Rain that falls through a tractor's roof vent must be caught before it reaches the electrics, while cooling air still gets in. The vent lies on a plastic roof 4 mm thick that slopes by 31°, over an opening 580 mm long and, seen from above, 44 mm wide, whose long side is level; a steel cross-tube 40 mm wide passes underneath, 130 mm forward of the opening's middle, its top 56 mm below the middle of the opening at the roof's outer face. The catcher hangs from the roof's underside and empties into a hose tail that needs a 12 mm hole and flat room for a 16 mm collar; each machine has two, so 100 a year.

Water runs downhill and air doesn't mind going up, so the two leave by different walls. I make a long tray, 608 × 72 mm, which overlaps the opening all round. Nineteen 20 mm holes in its uphill wall let the air through, 60 cm² in all. Two drains are in the floor, 270 mm to either side of the middle and 15 mm downhill of it, about as far as the collars find flat ground. A little water stays in the corner below them.

One drain in the middle would work only near the level. It would lie about 35 mm lower than the air holes' lowest edge, but the end holes would be 270 mm away along the tray; when the tractor points up or down a slope of more than about 7°, water would spill through them onto the electrics. So each drain lies just as far along the tray as an end hole, and on a slope the lower one empties the tray. Each has its own hose tail, which makes four on a machine. Of the hoses' designer I ask a second 10 mm hose for each tray, which falls all the way on such slopes too, and a Y-piece where the two meet.

The cross-tube limits the depth. At 42 mm, with an 8 mm round along the lower edge, the tilted tray clears it by 2 mm.

It is formed from 3 mm ASA, with walls drafted by 4° and a flat rim 10 mm wide all round. The rim is bonded to the roof, so no screw has to pierce the skin above the electrics.

The part in OpenSCAD (millimetres):

```openscad
// Vent gutter. It catches what falls through a vent; air passes by the holes in its uphill wall, and water leaves by a hose near each end.
// It is drawn upside down: z = 0 is the rim's face against the roof's underside, z points away from the roof, and y points uphill.

$fn = 96;

FLARE = 4;  // draft of the walls, in degrees
VENT_SLOTS = [for (u = [-270:30:270]) u];

// under each vent
GUTTER = [608, 72, 42];
GUTTER_T = 3;
GUTTER_RIM = 10;
AIR_HOLE = 20;
DRAIN_D = 12;
DRAIN_AT = -15;

CORNER = 22;  // corner radius at the foot of the walls
ARC_STEPS = 12;

length = GUTTER[0];
width = GUTTER[1];
height = GUTTER[2];

// Points of an arc in a wall's profile, from angle a to angle b.
function arc(centre, r, a, b) =
    [for (i = [0:ARC_STEPS]) let (t = a + (b - a) * i / ARC_STEPS) centre + r * [cos(t), sin(t)]];

// A convex layer with round corners; points give its outside as [corner radius, z], upwards.
module layer(points) {
    hull()
        for (x = [-1, 1], y = [-1, 1])
            translate([x * (length / 2 - CORNER), y * (width / 2 - CORNER), 0])
                rotate_extrude()
                    polygon(concat(
                        [[0, -GUTTER_T], [points[0][0], -GUTTER_T]],
                        points,
                        [[0, points[len(points) - 1][1]]]
                    ));
}

// The gutter as a solid on a slab, depth under its outside.
module gutter_body(depth) {
    function wall(z) = CORNER - depth - (z + GUTTER_T) * tan(FLARE);

    top_r = 8 - depth;
    top_z = height - depth - top_r;
    top = arc([wall(top_z) - top_r / cos(FLARE), top_z], top_r, FLARE, 90);

    foot_r = 2 + depth;
    foot_z = GUTTER_T - depth + foot_r;
    foot = arc([wall(foot_z) + foot_r / cos(FLARE), foot_z], foot_r, 270, 180 + FLARE);

    layer(concat([foot[ARC_STEPS]], top));
    for (i = [0:ARC_STEPS - 1])
        layer([foot[i], foot[i + 1]]);
    translate([-length, -width, -30])
        cube([2 * length, 2 * width, 30 + GUTTER_T - depth]);
}

difference() {
    intersection() {
        gutter_body(0);
        translate([-length / 2 - GUTTER_RIM, -width / 2 - GUTTER_RIM, -GUTTER_T])
            cube([length + 2 * GUTTER_RIM, width + 2 * GUTTER_RIM, 2 * height]);
    }
    gutter_body(GUTTER_T);

    // air holes, square to the uphill wall
    for (u = VENT_SLOTS)
        translate([u, width / 2, height / 2 - 1])
            rotate([90 + FLARE, 0, 0])
                translate([0, 0, -3])
                    cylinder(d = AIR_HOLE, h = 10 + 3);

    // level with the end air holes, for slopes
    for (u = [VENT_SLOTS[0], VENT_SLOTS[len(VENT_SLOTS) - 1]])
        translate([u, DRAIN_AT, height / 2])
            cylinder(d = DRAIN_D, h = height);
}
```
